Design the sliding lift tube of an aquarium riser. Air bubbles and water rise in it, and it carries the return spout.

Heights are from the floor it rests on at its lowest setting:
- A fixed guide tube, 25.9 mm bore, ends at 100 mm. A soft collar on it grips at 106 mm with a free bore of 25.0 mm.
- The spout's socket opens at 217 mm, 25.73 mm wide, and narrows to 25.10 mm at its shoulder at 247 mm. A hand's push must hold the tube there, whatever its size error within 0.2 mm.

It has to rise 76 mm with at least 20 mm left in the guide, and the user must see its lower end. A 14 mm airstone hangs in it and may block 40% of the bore at most. A 10 N sideways knock acts at 257 mm, moving up with the tube. Quantity: 120,000 a year.

A constant section at this volume points to extrusion, cut to length. Clear rigid PVC lets the user see the end.

The outside is 25.4 mm. That leaves 0.25 mm a side in the guide and stretches the collar by 0.4 mm. In the socket it wedges about 10 mm short of the shoulder, so the length is 237 mm. The taper is 0.6 degrees a side, so those 10 mm absorb 0.2 mm of diameter.

With a 0.7 mm wall the bore is 24 mm, and the stone blocks (14/24)² = 34% of it. Raised by 76 mm, the tube keeps 24 mm in the guide. The knock then acts 233 mm above the guide's rim: 2,330 N mm on a section modulus of 326 mm³ is 7 MPa, small for PVC.

CAD program (FreeCAD, mm):

```python
"""Upper tube."""

import FreeCAD as App
import Part
from FreeCAD import Vector

TUBE_D, TUBE_WALL, TUBE_L = 25.4, 0.7, 237  # 1 inch thin-wall lift tube
diameter = TUBE_D
wall = TUBE_WALL
length = TUBE_L

outer = Part.makeCylinder(diameter / 2, length)
bore = Part.makeCylinder(diameter / 2 - wall, length)

result = outer.cut(bore)
Part.show(result)
```
